- A press brake needs a table that carries its die and the shop's fixtures; 300 a year.
- Datum: middle of the top face, on the bend line; y points to the operator.
- Load: 800 kN from above, spread over 2500 mm.
- Below stands the bed, an upright plate 50 thick, 745 high and 2460 long, held at uprights 2100 apart. Bed and table together may sag about 0.2 mm.
- Die: 85 mm square, 2500 long. Some of its vees lie up to 22 mm off its middle, and the die is shifted until the vee in use is at y 0.
- Fixtures, die stops and sheet supports hang on the front and rear edges, on T-nuts for 14 mm slots (head 22 x 8), anywhere along the length, 30 below the top.
- A switch stay sits on each end: M8 at y -48 and -20, 18 below the top.
- Scale and grinding dust fall on it.

The table has to give the die a flat seat and also help the bed to resist bending.

It is a 180 x 60 mm bar of S355, 2500 long, welded along the top of the bed. There it works as a flange: the bed alone has 1.7×10⁹ mm⁴, and with the table 3.0×10⁹. Bending sag is then 5 × 320 × 2100⁴ / (384 × 210 000 × 3.0×10⁹) = 0.13 mm; without the table it would be 0.22. Shear in the bed adds 1.2 × 320 × 2100² / (8 × 81 000 × 50 × 745) = 0.07 either way. That makes 0.20 mm in all, which uses up the 0.2 allowed; without the table it would be 0.29.

The T-slots run the whole length of both edges, with a 14 mm neck and a 24 x 9 head. They reach 24 mm in, which leaves 132 mm solid between them. A die shifted by 22 reaches 64.5 from the middle, so it still stands on solid metal that ends at 66.

The bar is sawn oversize. The portal mills its faces and slots only after welding, because the weld would pull a finished table out of true. An M16 thread in each end takes an eye bolt.

The part in OpenSCAD (millimetres):

```openscad
// Table. Its origin is the middle of the bar, 30 below the middle of the top face; x runs along it.
// TABLE_TOP, SLOT_Z and GUARD_Z are heights above the floor.

$fn = 96;

eps = 0.01;
SIDES = [-1, 1];  // right, left
PLATE_BREAK = 0.5;
LENGTH = 2500;
TABLE_TOP = 820;
TABLE_W = 180;  // width
TABLE_T = 60;  // thickness
SLOT_Z = TABLE_TOP - TABLE_T / 2;
GUARD_Z = 802;
STAY_HOLES = [[-48, 0], [-20, 0]];
PITCH = [[8, 1.25], [16, 2]];  // metric threads
CENTRE = [[0, 0]];

function shifted(places, u, v) = [for (p = places) p + [u, v]];

function reversed(points) = [for (i = [len(points) - 1 : -1 : 0]) points[i]];

// Corners at positive u, followed by their mirror images.
function symmetric(half) = concat(half, [for (c = reversed(half)) [-c[0], c[1]]]);

// Hole along x, into the table from its end on side s.
module bore(d, s, depth, places = CENTRE) {
    for (p = places)
        translate([s * LENGTH / 2, p[0], p[1]])
            rotate([0, -90 * s, 0])
                translate([0, 0, -eps])
                    cylinder(d = d, h = depth + eps);
}

// Blind threads; the core hole runs three pitches on.
module tapped(d, s, depth, places = CENTRE) {
    pitch = lookup(d, PITCH);
    bore(d, s, depth, places);
    bore(round((d - pitch) * 10) / 10, s, depth + 3 * pitch, places);
}

edge = TABLE_W / 2;
slot = [[edge - 24, 12], [edge - 15, 12], [edge - 15, 7],
        [edge - PLATE_BREAK, 7], [edge, 7 + PLATE_BREAK]];  // T-slot 14
upper = concat(slot, [[edge, TABLE_T / 2 - 1], [edge - 1, TABLE_T / 2]]);
lower = [for (c = reversed(upper)) [c[0], -c[1]]];

difference() {
    rotate([90, 0, 90])
        linear_extrude(height = LENGTH, center = true)
            polygon(symmetric(concat(lower, upper)));
    for (s = SIDES) {
        tapped(16, s, 30);  // eye bolts
        tapped(8, s, 16, shifted(STAY_HOLES, 0, GUARD_Z - SLOT_Z));
    }
}
```
